- A standing axle on which a belt roller turns, under a conveyor. Datum: middle of its length.
- Held between two sheet-metal walls, 467 apart inside and 1.5 thick. An M8 bolt comes through each wall and reaches up to 14 into the axle.
- Two bearings 6002 (bore 15, width 9, inner ring 20.4 outside) are pressed into the roller. Their inner faces are 208 from the middle.
- The inner rings must slide on by hand and must not be squeezed endways.
- The roller weighs about 1.2 kg and carries 30 N of belt, at up to 100 rpm.
- Dry hall with carton dust, no upkeep.
- Number needed: 400 a year.

The axle also sets the distance between the walls, so it is 467 long and the bolts pull the walls against its ends. Bright 18 mm bar in 303 stainless needs turning only at the ends and no coating on the bearing seats.

Each end is turned to 14.988, a sliding fit in the 15 mm bore. The inner ring stands still under a steady load, so it needs no press fit.

The 18 mm middle part is 415.5 long. Its shoulders stop 0.25 mm short of each bearing, which keeps the roller in place without clamping the rings. A shoulder 1.5 mm high bears on the inner ring only.

The M8 threads are 18 deep in holes of 22, so a bolt entering 14 does not bottom. They leave 3.5 mm of wall in the 15 mm ends.

Each bearing carries about 21 N, 21 mm from the wall. That is 0.44 N m, or under 2 MPa, so the bearing and the bolt set the diameters.

CAD program (CadQuery, mm):

```python
"""Roller axle."""

import cadquery as cq

FRAME_W = 470
M8_CORE = 6.8
EDGE_BREAK = 0.5
SHEET = 1.5
ROLLER_L = 452
HUB_L = 18
AXLE_D, AXLE_L, AXLE_TAP, AXLE_DRILL = 18, FRAME_W - 2 * SHEET, 18, 22
SMALL_BORE = 15
AXLE_SLIP, AXLE_FLOAT = 0.012, 0.25  # its standing inner ring slides on the axle (g6), and so far to each shoulder
SMALL_AT = ROLLER_L / 2 - HUB_L  # a bearing's inner face

axle = (
    cq.Workplane("XY")
    .circle((SMALL_BORE - AXLE_SLIP) / 2)
    .extrude(AXLE_L / 2, both=True)
    .edges("%CIRCLE")
    .chamfer(EDGE_BREAK)
    .union(cq.Workplane("XY").circle(AXLE_D / 2).extrude(SMALL_AT - AXLE_FLOAT, both=True))
)
for end in (">Z", "<Z"):
    axle = axle.faces(end).workplane(origin=(0, 0, 0)).cboreHole(M8_CORE, 8, AXLE_TAP, AXLE_DRILL)

result = axle
```
